- What it joins: a floor-rinsing spray bar and the two arms that swing it on a cleaning robot.
- Datum: the arms' flat tops; x forward from their rear edge, y from the middle, in mm.
- Arms: 8 thick, centred on y ±106.5, tops 29 long. Each has two M4 threads, at x 5 and 14.
- Spray bar: 25 square and 224 long, centred on x 31.5, lying above the arms. It has four M4 threads in its underside, at x 23.5 and 39.5, y ±65.
- The arms' screws must come out with the bar in place; their heads are 7.6 across.
- Load: 50 N of recoil from the nozzles; the lift drive can press the bar on an obstacle with 105 N.
- Water jets and mud.
- Yearly need: 150.

A flat plate is enough, because bar and arm tops are both flat. It is laser-cut from 3 mm 304 with no bends, and tumbled to take off the sharp edges.

The plate is 224 mm long, like the bar, and 44 mm wide. It starts at the arms' rear edge and ends level with the bar's front. That leaves 19 mm open behind the bar, where the arms' screws go in from above. Their heads clear the bar by 1.2 mm, so a key reaches them with the bar fitted. The bar's own screws come from below.

An obstacle is the worst case. Half of 105 N at the bar's screws acts 41.5 mm from each arm's screws: 52.5 x 41.5 = 2.2 N m. Two screw holes leave a section of 35 x 3 mm, so that is 42 MPa, or about twice that with the obstacle at one end, which 304 takes without a lasting bend. All holes are 4.5 mm, for M4.

The model, in CadQuery:

```python
"""Spray shelf. x counts from a point 109 mm behind the arms' rear edge; z = 0 is the arms' tops."""

import cadquery as cq

SIDES = (-1, 1)  # right, left
CLEAR = {2: 2.4, 2.5: 2.9, 3: 3.4, 4: 4.5, 5: 5.5, 6: 6.6}
ARM_Y = 102.5
ARM_T = 8
ARM_SCREW_X = (114, 123)
SHELF_X = (109, 153)
SHELF_T = 3
BAR_X = 140.5
BAR_L = 224
BAR_SCREWS = (16, 130)

shelf = (
    cq.Workplane("XY", origin=(sum(SHELF_X) / 2, 0, 0))
    .box(SHELF_X[1] - SHELF_X[0], BAR_L, SHELF_T, centered=(True, True, False))
    .edges("|Z")
    .fillet(3)
)

bar_holes = (
    cq.Workplane("XY", origin=(BAR_X, 0, 0))
    .rarray(*BAR_SCREWS, 2, 2)
    .circle(CLEAR[4] / 2)
    .extrude(SHELF_T)
)
arm_holes = (
    cq.Workplane("XY")
    .pushPoints([(x, s * (ARM_Y + ARM_T / 2)) for x in ARM_SCREW_X for s in SIDES])
    .circle(CLEAR[4] / 2)
    .extrude(SHELF_T)
)

result = shelf.cut(bar_holes).cut(arm_holes)
```
